Design the piece that carries a 711 mm carbon propeller on a drone motor. Heights are from the top of the motor's bell.

- Motor side: a shaft head, 17 mm across and 2 mm high, gives the centre. Four M3 threads, 6 mm deep, lie on a 23 mm circle.
- Propeller side: hub 29 mm across and 10 mm thick, 8 mm bore, two 3.1 mm drive holes 22 mm apart. It is held down by a 2 mm washer and an M6 nut with 10.5 mm of thread.
- Torque up to 2.5 N m, thrust up to 78 N in either direction, about 3,940 rpm.
- The propeller must run true and must not rely on friction to turn.
- Propellers are changed in the field; the adapter stays on the motor.
- 400 a year.

True running decides the process: shank and stud are turned in one chucking, and the bore that fits the shaft's head, 17.05 mm wide and 2.5 mm deep, in the next. The M6 stud is part of the piece and gets tightened again and again, so I choose 7075-T6 over a softer aluminium.

The body is 29 mm across, like the propeller's hub, and 10 mm high. The M3 heads sit in open pockets on a 3.5 mm floor, below the propeller's face. The 7.95 mm shank is 9 mm long, 1 mm less than the hub, so the nut clamps the propeller and not the shank. A 2 mm relief at the stud's foot ends its thread below the nut.

Two holes of 2.99 mm grip 3 mm drive pins. Torque puts 2.5 / 0.022 = 114 N on each, about 16 MPa in shear.

CAD program (FreeCAD, mm):

```python
"""Propeller adapter. It centres on the shaft's head and carries the propeller on an M6 stud."""

import math
import FreeCAD as App
import Part
from FreeCAD import Vector

M3_CLEAR = 3.4
BELL_PCD = 23
SHAFT_HEAD_D = 17
ADAPTER_D, ADAPTER_H, ADAPTER_FLOOR, SCALLOP_D = 29, 10, 3.5, 6.5
PILOT_DEEP, PILOT_PLAY = 2.5, 0.05
SHANK_D, SHANK_L, STUD_D, STUD_L = 7.95, 9, 6, 12  # for the propeller's 8 mm bore, and M6
STUD_RELIEF = (4.6, 2)
PIN_SEAT = 2.99
PIN_AT = 11


def polar(radius, angle):
    """The point at that radius and angle."""
    return (radius * math.cos(math.radians(angle)), radius * math.sin(math.radians(angle)))


def half_section(points):
    """The half section (radius, z) of a turned piece."""
    corners = [Vector(r, 0, z) for r, z in points]
    return Part.Face(Part.makePolygon(corners + corners[:1]))


def through_hole(x, y, diameter):
    """The cutter for a hole through the adapter's flange."""
    return Part.makeCylinder(diameter / 2, ADAPTER_H + 2, Vector(x, y, -1))


BELL_SCREWS = [polar(BELL_PCD / 2, angle) for angle in (45, 135, 225, 315)]
STUD_AT = ADAPTER_H + SHANK_L
ADAPTER_OUTSIDE = [(STUD_D / 2 - 0.7, STUD_AT + STUD_L), (STUD_D / 2, STUD_AT + STUD_L - 0.7), (STUD_D / 2, STUD_AT + STUD_RELIEF[1]),
                   (STUD_RELIEF[0] / 2, STUD_AT + STUD_RELIEF[1]), (STUD_RELIEF[0] / 2, STUD_AT), (SHANK_D / 2 - 0.3, STUD_AT), (SHANK_D / 2, STUD_AT - 0.3),
                   (SHANK_D / 2, ADAPTER_H), (ADAPTER_D / 2 - 0.3, ADAPTER_H), (ADAPTER_D / 2, ADAPTER_H - 0.3), (ADAPTER_D / 2, 0)]
ADAPTER_PILOT = [((SHAFT_HEAD_D + PILOT_PLAY) / 2 + 0.3, 0), ((SHAFT_HEAD_D + PILOT_PLAY) / 2, 0.3), ((SHAFT_HEAD_D + PILOT_PLAY) / 2, PILOT_DEEP)]

section = half_section([(0, STUD_AT + STUD_L), *ADAPTER_OUTSIDE, *ADAPTER_PILOT, (0, PILOT_DEEP)])
adapter = section.revolve(Vector(0, 0, 0), Vector(0, 0, 1), 360)

# open pockets for the screw heads
inner, outer, half = BELL_PCD / 2, BELL_PCD / 2 + SCALLOP_D, SCALLOP_D / 2
round_end = Part.Arc(Vector(inner, half, ADAPTER_FLOOR), Vector(inner - half, 0, ADAPTER_FLOOR), Vector(inner, -half, ADAPTER_FLOOR)).toShape()
sides = Part.makePolygon([Vector(inner, -half, ADAPTER_FLOOR), Vector(outer, -half, ADAPTER_FLOOR),
                          Vector(outer, half, ADAPTER_FLOOR), Vector(inner, half, ADAPTER_FLOOR)])
pocket = Part.Face(Part.Wire([round_end] + sides.Edges)).extrude(Vector(0, 0, ADAPTER_H))
for angle in (45, 135, 225, 315):
    adapter = adapter.cut(pocket.rotated(Vector(0, 0, 0), Vector(0, 0, 1), angle))

for x, y in BELL_SCREWS:
    adapter = adapter.cut(through_hole(x, y, M3_CLEAR))
for x in (-PIN_AT, PIN_AT):
    adapter = adapter.cut(through_hole(x, 0, PIN_SEAT))

result = adapter.removeSplitter()
Part.show(result)
```
